The carriage joins a guide block, a drive nut and whatever the slide carries. Datum: centre of the block's top face, y toward the motor.

The block is 27 wide, with four M3 threads, 3.5 deep, on 20 across by 15 along. The screw's axis is 7.5 up. The nut's barrel is 10.17 across and reaches 11.5 behind its flange, which is 23 x 13 x 2.5 and seats at y = 16. It has four M3 x 6 low-head screws on 15 x 6. The nut must come out centred without adjustment.

The load goes on a face 17 up, with four M3 screws on 20 x 15 that enter by 5; where they sit along y is open. Some loads also bring two locating pegs, 5.94 across and 0.9 high, placed to suit this part. The other end face, at y = -18, is a travel stop. A sensor flag may go on either side with M3.

Worst load: 26 N down, 2.7 N m tipping along y, 56 N from the nut. Keep everything above z = -9. Indoors, 800 a year.

Screw height and load face both count from the block, so the seat is milled first and the passage and nut pocket are cut from it. The piece is 6061-T6, 30 wide and 36 long, anodised.

Skirts 2.5 deep and 27.1 apart straddle the block and hold the carriage square to it. The passage is reamed to 10.2, so it centres the nut's barrel. The flange lies in a pocket 2 deep.

The M3 x 16 block screws enter the block by 3. In tipping, the two at the lifting end take about 2.7 N m/15 mm/2 = 90 N each. Their 6 mm counterbores are 4 deep, which leaves 1 above the heads, enough for the 0.9 pegs. One set of bores does both jobs.

The load's screws share the block's pattern and would land on these bores, so I move them 6.5 toward the stop end. That leaves 2 of metal between the holes. They have 6 of full thread. Each side has one M3 hole for a flag.

The part in FreeCAD (millimetres):

```python
"""Carriage. Its seat on the guide block lies on z = 0; the nut goes in at +y."""

import math
import FreeCAD as App
import Part
from FreeCAD import Vector

WIDTH = 30
BODY_HEIGHT = 38  # load face, above the underside of the base that the guide's rail lies on
AXIS_HEIGHT = 28.5  # lead screw's axis, above the same underside
EDGE = 0.3  # edge break and lead-in
M3, M3_PITCH, M3_CORE, M3_CLEAR, M3_SINK = 3, 0.5, 2.5, 3.4, 6
THREAD_SPARE = 0.5  # full thread beyond a screw's tip
TAP_LEAD = 2.5 * M3_PITCH  # a tap of form C goes this much deeper than the full thread
RUN_OUT = 0.8  # a blind hole is drilled this much deeper than it is tapped
DRILL_POINT = 140
NUT_SCREW = 6
BLOCK_WIDTH = 27
BLOCK_TOP = 13
BLOCK_HOLES_X = 20
BLOCK_HOLES_Y = 15
RAIL_SEAT = 8
GROOVE_DEEP = 0.5
SENSOR_THREAD = 4
CARRIAGE_LENGTH = 36
CARRIAGE_SEAT = RAIL_SEAT + BLOCK_TOP
CARRIAGE_HEIGHT, CARRIAGE_AXIS = BODY_HEIGHT - CARRIAGE_SEAT, AXIS_HEIGHT - CARRIAGE_SEAT  # above the block
SKIRT, SKIRT_SPAN = 2.5, BLOCK_WIDTH + 0.1
TOOL_GROOVE = 12
BLOCK_SINK_DEEP = 4
TOOL_HOLE_SHIFT, TOOL_THREAD = -6.5, 6  # the tool holes repeat the block's pattern
FLAG_HOLE_Y, FLAG_HOLE_Z = -14.5, 4  # side holes for a sensor flag
CARRIAGE_PASSAGE = 10.2  # reamed H7 for the barrel of a T8 nut, which it centres
NUT_FLANGE, NUT_CORNER, NUT_THICK = (23, 13), 5.5, 2.5
NUT_HOLES = (15, 6)
NUT_POCKET_DEEP, NUT_POCKET_PLAY = 2, 0.2
NUT_THREAD = NUT_SCREW - NUT_THICK + THREAD_SPARE


def pair(span):
    return (-span / 2, span / 2)


def grid(across, along, shift=0):
    return [(x, y + shift) for y in pair(along) for x in pair(across)]


BLOCK_HOLES = grid(BLOCK_HOLES_X, BLOCK_HOLES_Y)
TOOL_HOLES = grid(BLOCK_HOLES_X, BLOCK_HOLES_Y, TOOL_HOLE_SHIFT)
NUT_SCREWS = grid(*NUT_HOLES)


def point_of(drill):
    return drill / 2 / math.tan(math.radians(DRILL_POINT / 2))


def turned(points):
    """The solid that a closed profile of (radius, z) points sweeps around the z axis."""
    profile = Part.makePolygon([Vector(r, 0, z) for r, z in points + points[:1]])
    return Part.Face(profile).revolve(Vector(0, 0, 0), Vector(0, 0, 1), 360)


def blind_m3(thread):
    """The room of a blind M3 hole, from z = 0 down: countersink, full thread, the tap's lead, run-out and the drill's point."""
    tapped = thread + TAP_LEAD
    drilled = tapped + RUN_OUT
    return turned([(0, 0), (M3 / 2 + EDGE, 0), (M3 / 2, -EDGE), (M3 / 2, -tapped),
                   (M3_CORE / 2, -tapped), (M3_CORE / 2, -drilled), (0, -drilled - point_of(M3_CORE))])


def countersunk(radius, depth):
    """The room of a plain hole with a lead-in, from z = 0 down."""
    return turned([(0, 0), (radius + EDGE, 0), (radius, -EDGE), (radius, -depth), (0, -depth)])


def placed(hole, at, normal):
    """The hole with its mouth at a point of a face with the given outward normal."""
    placement = App.Placement(at, App.Rotation(Vector(0, 0, 1), normal))
    return hole.transformed(placement.toMatrix())


UP, NUT_SIDE = Vector(0, 0, 1), Vector(0, 1, 0)
nut_end = CARRIAGE_LENGTH / 2
pocket_floor = nut_end - NUT_POCKET_DEEP

# Section across the rail, from the seat around the skirt to the tool groove
half = [
    (SKIRT_SPAN / 2, 0),  # straddles a size 12 block
    (SKIRT_SPAN / 2, EDGE - SKIRT),
    (SKIRT_SPAN / 2 + EDGE, -SKIRT),
    (WIDTH / 2, -SKIRT),
    (WIDTH / 2, CARRIAGE_HEIGHT),
    (TOOL_GROOVE / 2, CARRIAGE_HEIGHT),
    (TOOL_GROOVE / 2, CARRIAGE_HEIGHT - GROOVE_DEEP),
]
section = half + [(-x, z) for x, z in reversed(half)]
outline = Part.makePolygon([Vector(x, -CARRIAGE_LENGTH / 2, z) for x, z in section + section[:1]])
carriage = Part.Face(outline).extrude(Vector(0, CARRIAGE_LENGTH, 0))

# Holes in the load face
holes = []
for x, y in BLOCK_HOLES:
    holes.append(Part.makeCylinder(M3_CLEAR / 2, CARRIAGE_HEIGHT, Vector(x, y, 0)))
    holes.append(placed(countersunk(M3_SINK / 2, BLOCK_SINK_DEEP),
                        Vector(x, y, CARRIAGE_HEIGHT), UP))  # H8: they also take the load's pegs
for x, y in TOOL_HOLES:
    holes.append(placed(blind_m3(TOOL_THREAD), Vector(x, y, CARRIAGE_HEIGHT), UP))
carriage = carriage.cut(holes)

# Pocket for the nut's flange
pocket_width, pocket_height = [side + 2 * NUT_POCKET_PLAY for side in NUT_FLANGE]
pocket = Part.makeBox(pocket_width, NUT_POCKET_DEEP, pocket_height,
                      Vector(-pocket_width / 2, pocket_floor, CARRIAGE_AXIS - pocket_height / 2))
corners = [e for e in pocket.Edges if abs(e.Vertexes[0].Y - e.Vertexes[1].Y) > NUT_POCKET_DEEP / 2]
pocket = pocket.makeFillet(NUT_CORNER + NUT_POCKET_PLAY, corners)
carriage = carriage.cut(pocket)
rim = [e for e in carriage.Edges
       if all(abs(v.Y - nut_end) < 1e-4 and abs(v.Z - CARRIAGE_AXIS) < pocket_height / 2 + 0.01
              for v in e.Vertexes)]
carriage = carriage.makeChamfer(EDGE, rim)

# Holes in the pocket's floor and in the sides
holes = [placed(countersunk(CARRIAGE_PASSAGE / 2, CARRIAGE_LENGTH), Vector(0, pocket_floor, CARRIAGE_AXIS), NUT_SIDE)]
for x, z in NUT_SCREWS:
    holes.append(placed(blind_m3(NUT_THREAD), Vector(x, pocket_floor, CARRIAGE_AXIS + z), NUT_SIDE))
for x in pair(WIDTH):
    holes.append(placed(blind_m3(SENSOR_THREAD), Vector(x, FLAG_HOLE_Y, FLAG_HOLE_Z), Vector(x, 0, 0)))
carriage = carriage.cut(holes)

result = carriage
Part.show(result)
```
